Two beams, 120 a year, carry the process deck of a wafer machine: a 12 mm aluminium plate with vacuum vessels on it, about 160 kg in all by estimate. Each spans the 928 mm between two cross beams of the welded steel frame, which are 50 mm high and whose tops are level with the deck's underside. Measured from the rear cross beam's face, M5 screws come down through the deck at 35, 270 and 820 mm. Plastic wiring ducts hang underneath on M5 screws, one along the first beam at 255 and 705 mm, and one across both beams at 860 mm. The load may lie unevenly, so either beam should bear all of it at midspan.

Bending at midspan sizes this beam. All of the load on one beam makes 160 x 9.81 x 928 / 4 = 364 000 N mm. Rectangular tube of 25 x 50 x 2.5 mm, set on edge, has a section modulus of 4210 mm³, so the stress is 86 MPa, against 235 at yield for S235. Square tube of 25 mm with the same wall has about 1480 mm³ and would reach 246 MPa.

At 50 mm the beam is also as high as the cross beams. The square-sawn ends are therefore welded on over their full height. The frame is powder-coated afterwards.

The deck's screws go into the upper wall and the ducts' into the lower one. Each wall gives an M5 thread 2.5 / 0.8 = 3 turns, so no nuts are needed inside the tube. Both beams are drilled alike; the second leaves two holes empty, and there is only one kind to make.

CAD program (OpenSCAD, mm):

```openscad
// Deck beam.

$fn = 96;

TUBE = 25;
TUBE_WALL = 2.5;  // one wall gives an M5 screw three turns, which yield at 4 kN: tighten to 2 N m
TUBE_R = 2.5;
MID_X = 953;  // face of the front cross beam; this and the screws' x count from the frame's rear, TUBE behind the beam's end

BEAM_H = 50;
DECK_SCREW_X = [60, 295, 845];

DUCT_X = 885;
ROW_DUCT_SCREW_X = [280, 730];

// Circles about the given points, extruded from w0 to w1.
module disc(d, w0, w1, at = [[0, 0]]) {
    for (p = at)
        translate([p[0], p[1], w0])
            cylinder(d = d, h = w1 - w0);
}

// Rectangular tube along x.
module tube_section(width, height, w0, w1) {
    translate([w0, 0, 0])
        rotate([90, 0, 90])
            linear_extrude(w1 - w0)
                difference() {
                    offset(r = TUBE_R)
                        offset(delta = -TUBE_R)
                            square([width, height], center = true);
                    square([width - 2 * TUBE_WALL, height - 2 * TUBE_WALL], center = true);
                }
}

difference() {
    tube_section(TUBE, BEAM_H, 0, MID_X - TUBE);
    disc(5, 0, BEAM_H, [for (x = DECK_SCREW_X) [x - TUBE, 0]]);
    disc(5, -BEAM_H, 0, [for (x = concat(ROW_DUCT_SCREW_X, [DUCT_X])) [x - TUBE, 0]]);
}
```
